- Datum: the cabinet's front left corner on the floor; x right, y back, z up.
- Job: divides a compressor's clean air inlet on the left from its warm machine room, whose side begins at x 211.5, and carries the fan.
- Deck at z 120: M6 nuts at x 197, y 310 and 640.
- Electrical box (face y 255) and rear panel (face y 698.5): M6 screws through both at x 197, z 200 and 880.
- Above: soft foam from z 961.
- Fan axis y 454, z 788: inlet ring with a 214 mm spigot and four M6 on radius 122, at 75° and every 90° on; strap with two M6 on radius 192, at 30° and 210°, each in the middle of a flat foot 40 mm wide and 24 mm long. Angles run from +y toward +z.
- Fan: about 5 kg, 100 mm out from the wall.
- Motor cowl: 258 mm across, axis y 426, z 473, on rubber mounts; it passes through.
- Two cable grommets for 20 mm holes: y 600, z 540 and 490.
- 1,500 a year.

Fan and motor should draw only clean air, so the wall has to close on four sides and open just where they pass.

- **Sheet:** 1.5 mm DC01, laser cut, bent and powder coated. The fan hangs on two strap screws whose line rises at only 30°, so it is mostly the width of the strap's feet that keeps it from tipping. Of its 5 × 9.81 × 0.1 = 4.9 N m, 4.9 × cos 30° = 4.24 N m turns about that line, 2.12 N m at each foot. With 20 mm from screw to foot's edge, that is 106 N of pull in each screw; the rest adds 4.9 × sin 30° / 0.384 = 6 N at the upper one. The sheet takes it: with half of the 2.12 N m going to each side of a foot, a strip only as wide as the foot's 24 mm sees 1,060 / (24 × 1.5² / 6) = 118 N/mm², under the 140 at which DC01 may begin to yield.
- **Edges:** 25 mm flanges at front, back and foot meet box, rear panel and deck. The top is a plain edge at z 961 against the foam, which takes up errors in height. The sheet alone leaves the corners open: the foot ends 28 mm short of the box and 26.5 mm short of the rear panel, with slots 6 mm high beside it, and the top corners have slots 4 mm high. Together they would leak through just under 5 cm², so a piece of soft self-adhesive foam, 35 × 25 mm and 10 mm thick, closes each. It is stuck to the sheet's clean side once box and rear panel are on, with its long side along the slot, and pressed in at the flange's end.
- **Fan opening:** 215 mm, which lets the ring's 214 mm spigot through with 0.5 mm all round.
- **Motor opening:** 268 mm. The motor moves on its rubber mounts, and 5 mm all round keeps its cowl from knocking. The price is a ring-shaped leak of about 41 cm².
- **Nuts:** 8.7 mm holes take M6 clinch nuts for fan, box and rear panel, because their far sides cannot be reached once the cabinet is closed. The foot has 7 mm clearance holes, as its nuts sit in the deck.

The model, in CadQuery:

```python
"""Partition."""

import math
import cadquery as cq

PANEL_HOLE = 7  # ISO 273 coarse, for the panels' M6 screws
CLINCH = {5: (6.4, 8.7, 2), 6: (8.7, 11, 4)}  # clinch nut: hole, body, height
DEPTH = 700
SHEET = 1.5
DECK, EAVES = 120, 961  # top of the base, underside of the roof
FLANGE = 25
BOX_BACK = 255
PARTITION_X, FAN_OPENING, MOTOR_OPENING = 211.5, 215, 268  # its face toward the machine room; both draw their air through it
PARTITION_SCREW_X, PARTITION_SCREW_Y, PARTITION_SCREW_Z = 197, (310, 640), (200, 880)
GROMMET, PARTITION_GROMMETS = 20, [(600, 540), (600, 490)]  # motor, signals: y and z
FAN = cq.Vector(PARTITION_X, 454, 788)
STRAP_ANGLE = 30
STRAP_FOOT_R = 192
INLET_SCREW_R = 122
DRIVE = cq.Vector(790, 426, 473)


def polar(r, angle):
    return r * math.cos(math.radians(angle)), r * math.sin(math.radians(angle))


def block(x0, x1, y0, y1, z0, z1):
    return cq.Workplane("XY", origin=(x0, y0, z0)).box(x1 - x0, y1 - y0, z1 - z0, centered=False)


def fan_fixings():
    """The strap's two screws, then the inlet ring's four."""
    return [polar(STRAP_FOOT_R, STRAP_ANGLE + a) for a in (0, 180)] + [polar(INLET_SCREW_R, STRAP_ANGLE + 45 + 90 * k) for k in range(4)]


x, back = PARTITION_X, DEPTH - SHEET

# The sheet with its front and back flanges; foam closes its four corners in the cabinet
wall = (
    block(x - FLANGE, x, BOX_BACK, back, DECK + 6, EAVES - 4)
    .edges("|Z and >X")
    .fillet(2 * SHEET)
    .cut(
        block(x - FLANGE, x - SHEET, BOX_BACK + SHEET, back - SHEET, DECK + 6, EAVES - 4)
        .edges("|Z and >X")
        .fillet(SHEET)
    )
)

# The foot flange on the deck
foot = (
    block(x - FLANGE, x, BOX_BACK + 28, DEPTH - FLANGE - 3, DECK, DECK + 20)
    .edges("|Y and >X and <Z")
    .fillet(2 * SHEET)
    .cut(
        block(x - FLANGE, x - SHEET, BOX_BACK + 28, DEPTH - FLANGE - 3, DECK + SHEET, DECK + 20)
        .edges("|Y and >X and <Z")
        .fillet(SHEET)
    )
)

wall = wall.union(foot).union(block(x - SHEET, x, BOX_BACK + 8, DEPTH - FLANGE - 3, EAVES - 10, EAVES))

# Openings and holes through the sheet: y and z
for places, d in (
    ([(FAN.y, FAN.z)], FAN_OPENING),
    ([(DRIVE.y, DRIVE.z)], MOTOR_OPENING),
    (PARTITION_GROMMETS, GROMMET),
    ([(FAN.y + u, FAN.z + v) for u, v in fan_fixings()], CLINCH[6][0]),
):
    wall = wall.cut(cq.Workplane("YZ", origin=(x - SHEET, 0, 0)).pushPoints(places).circle(d / 2).extrude(SHEET))

# Clinch nut holes in the front and back flanges
wall = wall.cut(
    cq.Workplane("XZ", origin=(0, BOX_BACK, 0))
    .pushPoints([(PARTITION_SCREW_X, z) for z in PARTITION_SCREW_Z])
    .circle(CLINCH[6][0] / 2)
    .extrude(BOX_BACK - DEPTH)
)

# Screw holes in the foot flange
wall = wall.cut(
    cq.Workplane("XY", origin=(0, 0, DECK))
    .pushPoints([(PARTITION_SCREW_X, y) for y in PARTITION_SCREW_Y])
    .circle(PANEL_HOLE / 2)
    .extrude(SHEET)
)

result = wall
```
